- Holds two stirrer motors and two pin sensors under an instrument's deck.
- Datum: x from the instrument's middle, y back from its front, z up from the bench, in mm.
- It hangs on a vertical wall whose face is x -36, with M3 threads at z 143, y 144, 196 and 248. The wall is 1.52 mm aluminium sheet, 152 mm high, held at its foot and top.
- Motors: 28 across, hanging with their mounting faces at z 155.7. Axes at x/y 9.0/168.6 and 23.8/222.7; 10 mm pilot, two M3 holes at 9.5 before and behind.
- Each turns a 42 mm rotor with strong magnets, its hub from z 161.5 and its disc from z 168 upward, at up to 1,500 rpm.
- Sensors: M8 barrels with a nut on each side, at 90.3/206.2 and 93.5/233.6.
- All this weighs about 0.25 kg.
- Room: y 81 to 268, below z 178. Dry.
- 150 a year.

Magnets turn just above this part, so steel is out: it would draw their field down, away from the beakers. I use 2.28 mm aluminium, laser-cut and folded once, so that all the holes which place the motors and sensors are cut together.

The shelf reaches 144 mm from the wall, to x 108, far enough for the sensors' nuts. It is 120 mm wide, from y 136 to 256. A leg 24 mm high lies against the wall and takes the three M3 screws.

Strength is no issue with 0.25 kg, but sway is. At 1,500 rpm the rotors shake it at 25 Hz. Clamped at the fold, the shelf would have its own frequency near 60 Hz. But the screws sit 15 mm below its top, so the leg bends too, which leaves about 50 Hz, and the thin wall also gives. I estimate 35 to 40 Hz in all, above 25 Hz but not by much, to be checked by running it.

The pilot holes are 10.2 mm and centre the motors under the working places. Motor and wall screws have 3.4 mm holes, and the sensors 8.4.

The part in CadQuery (millimetres):

```python
"""Stirrer bracket."""

import math
import cadquery as cq


def polar(r, angle, x=0, y=0):
    return x + r * math.cos(math.radians(angle)), y + r * math.sin(math.radians(angle))


THICK = 2.28
CLEAR = {3: 3.4, 4: 4.5}
PARTITION_X = -36
TABLE_X = 135
TABLE_Y = 290
RINGS = [(175, 95, 20, 9), (130, 70, 16, 4)]  # radius of beakers, radius of pin holes, places, first angle
SHAFT_X = -109
SHAFT_Y = 230
REACH = 133


def station(radius):
    """The arm's direction when the electrode stands over a ring of beakers."""
    apart = math.hypot(TABLE_X - SHAFT_X, TABLE_Y - SHAFT_Y)
    return math.degrees(math.atan2(TABLE_Y - SHAFT_Y, TABLE_X - SHAFT_X) - math.acos((apart**2 + REACH**2 - radius**2) / (2 * apart * REACH)))


STIRRERS = [polar(REACH, station(ring[0]), SHAFT_X, SHAFT_Y) for ring in RINGS]
WORK_ANGLES = [math.degrees(math.atan2(y - TABLE_Y, x - TABLE_X)) for x, y in STIRRERS]
PIN_SENSORS = [polar(ring[1], angle + 360 / ring[2], TABLE_X, TABLE_Y) for ring, angle in zip(RINGS, WORK_ANGLES)]
BRACKET_Z, BRACKET_END, BRACKET_Y, BRACKET_LEG = 158, 108, (136, 256), 24
BRACKET_SCREWS = [(y, BRACKET_Z - 15) for y in (144, 196, 248)]  # y and z
STIRRER_MOTOR = dict(d=28, length=30, pilot=10, shaft=4, reach=16, holes=[(0, -9.5), (0, 9.5)])

STIRRER_SCREWS = [(x + u, y + v) for x, y in STIRRERS for u, v in STIRRER_MOTOR["holes"]]

MIDDLE_Y = sum(BRACKET_Y) / 2
TOP = cq.Workplane("XY", origin=(0, 0, BRACKET_Z))
LEG = cq.Workplane("YZ", origin=(PARTITION_X + THICK, 0, 0))

# folded sheet, its section in x and z
bracket = (
    cq.Workplane("XZ", origin=(0, BRACKET_Y[1], 0))
    .polyline([
        (BRACKET_END, BRACKET_Z),
        (PARTITION_X, BRACKET_Z),
        (PARTITION_X, BRACKET_Z - BRACKET_LEG),
        (PARTITION_X + THICK, BRACKET_Z - BRACKET_LEG),
        (PARTITION_X + THICK, BRACKET_Z - THICK),
        (BRACKET_END, BRACKET_Z - THICK),
    ])
    .close()
    .extrude(BRACKET_Y[1] - BRACKET_Y[0])
    .edges(cq.selectors.NearestToPointSelector((PARTITION_X + THICK, MIDDLE_Y, BRACKET_Z - THICK)))
    .fillet(THICK)
    .edges(cq.selectors.NearestToPointSelector((PARTITION_X, MIDDLE_Y, BRACKET_Z)))
    .fillet(2 * THICK)
)

bracket = (
    bracket
    .copyWorkplane(LEG).pushPoints(BRACKET_SCREWS).hole(CLEAR[3], THICK)
    .copyWorkplane(TOP).pushPoints(STIRRER_SCREWS).hole(CLEAR[3], THICK)
    .copyWorkplane(TOP).pushPoints(STIRRERS).hole(STIRRER_MOTOR["pilot"] + 0.2, THICK)
    .copyWorkplane(TOP).pushPoints(PIN_SENSORS).hole(8.4, THICK)
)

result = bracket
```
